- Anchor for a strap hook when an empty 80 kg power chair rides in a van.
- It sits behind the chair's steel tray, on a 20 mm square steel cross tube. Datum: the corner where the tube's top meets the tray's upright wall; the tube reaches 20 mm back from that wall. The wall rises 57 mm above the tube, and a cover begins 42 mm above it.
- The hook is up to 14 mm thick and goes in sideways, from the end nearer the chair's middle. The other end may have a block 1 mm away.
- Pull: 600 N, backward and slanting down to the van's floor. That is 80 kg at 1 g on two straps at 45 degrees, rounded up.
- Nothing may stick out behind the cross tube, where people walk.
- 400 a year.

The part is a C cut from 10 mm S355 plate, 20 mm deep and 38 mm high, with limbs 4 mm wide. It is welded upright across the cross tube, its open side against the tray's wall. The 20 mm depth equals the cross tube's, so the eye ends flush with it.

A short length of round tube, 20 mm outside with a 2 mm wall and 22 mm long, would be plainer, but it doesn't hold the hook safely. Its 16 mm bore takes only a straight 14 mm point; a curved hook jams in its 22 mm length. The point must also come out and turn back, which takes 14 mm, and the block leaves 1 mm.

It is too weak as well. A hook loads the tube as a ring, which its weld holds 45 degrees from the pull. With 600 N on a 9 mm mean radius the bending moment at the weld is 0.57 × 600 × 9 = 3.1 N m. If only half the length carries it, that is about 420 MPa against 355.

The hook goes round the back limb of the C, through a gap of 16 mm. Its point still has to turn back beyond the C, so 30 mm must stay free between the C and any block. Where a block would be 1 mm away, the eye moves 29 mm nearer the chair's middle, where the cross tube is free; the frame's designer is asked to place it so.

The end of the upper limb is welded to the wall too: held at its foot only, the back limb would bend by twice as much. With 600 N in the middle of its 30 mm opening the limb bends by at most 600 × 30 / 4 = 4.5 N m, about 170 MPa against 355.

The part in OpenSCAD (millimetres):

```openscad
// Lashing eye, a C of plate. x is forward, y up, and z runs through the plate from one face.
// In place z lies along the cross tube, 10 mm above the datum corner and 10 mm behind it.
// 30 mm stay free between the plate and any block, for the hook to turn.

$fn = 96;
eps = 0.01;

eye = [20, 38, 10];  // depth, height and thickness
limb = 4;            // width of the limbs

deep = eye[0];
high = eye[1];
t = eye[2];
wall = deep / 2;  // the tray's wall
low = -deep / 2;  // the cross tube's back and top

module rect(x0, x1, y0, y1) {
    translate([x0, y0]) square([x1 - x0, y1 - y0]);
}

linear_extrude(t)
    difference() {
        rect(low, wall, low, low + high);
        rect(low + limb, wall + eps, low + limb, low + high - limb);  // the hook passes here, between back limb and wall
    }
```
